- Protects a cable bundle, 25 mm thick, where it climbs the outside of a robot's lower arm under a cloth jacket.
- The arm has two flat machined rails for it, 120 mm apart between centres. Each face is about 27 mm wide and 227 mm long, and stands 44 mm above the arm's side; the bundle runs between them.
- Four M6 threads in the rails: 120 mm apart across, 196 mm apart along, centred.
- It must bear a knee or a dropped tool, say 500 N in the middle, and come off with ordinary tools.
- Some spray and dust gets under the jacket.
- 2,000 a year.

The rails already stand clear of the bundle, so a flat sheet is enough and no bends are needed. It measures 150 x 230 mm, just past the rails' edges, so that no ledge is left for the jacket to catch on.

Between the rails the sheet spans 93 mm. With 500 N in the middle, the bending moment is 500 x 93 / 4 = 11.6 N m. If only 100 mm of the sheet's length shares it, two millimetres of S235 sees about 174 MPa, still below its yield of 235.

Laser cutting gives the outline and the four 6.6 mm clearance holes in one pass. The corners have a 10 mm radius, and tumbling takes off the burr, because cloth lies on this plate and moves with the arm. Paint keeps the rust off.

CAD program (CadQuery, mm):

```python
"""Cable cover."""

import cadquery as cq

CLEAR = {3: 3.4, 4: 4.5, 5: 5.5, 6: 6.6, 8: 9, 10: 11, 12: 13.5, 16: 17.5, 20: 24}


def corners(u, v):
    return [(u, v), (-u, v), (-u, -v), (u, -v)]


ARM_COVER = (150, 230)
ARM_COVER_T = 2
ARM_COVER_HOLES = corners(60, 98)


cover = (
    cq.Workplane("XY")
    .rect(*ARM_COVER)
    .extrude(ARM_COVER_T)
    .edges("|Z")
    .fillet(10)
    .faces(">Z")
    .workplane(origin=(0, 0, ARM_COVER_T))
    .pushPoints(ARM_COVER_HOLES)
    .hole(CLEAR[6])
)

result = cover
```
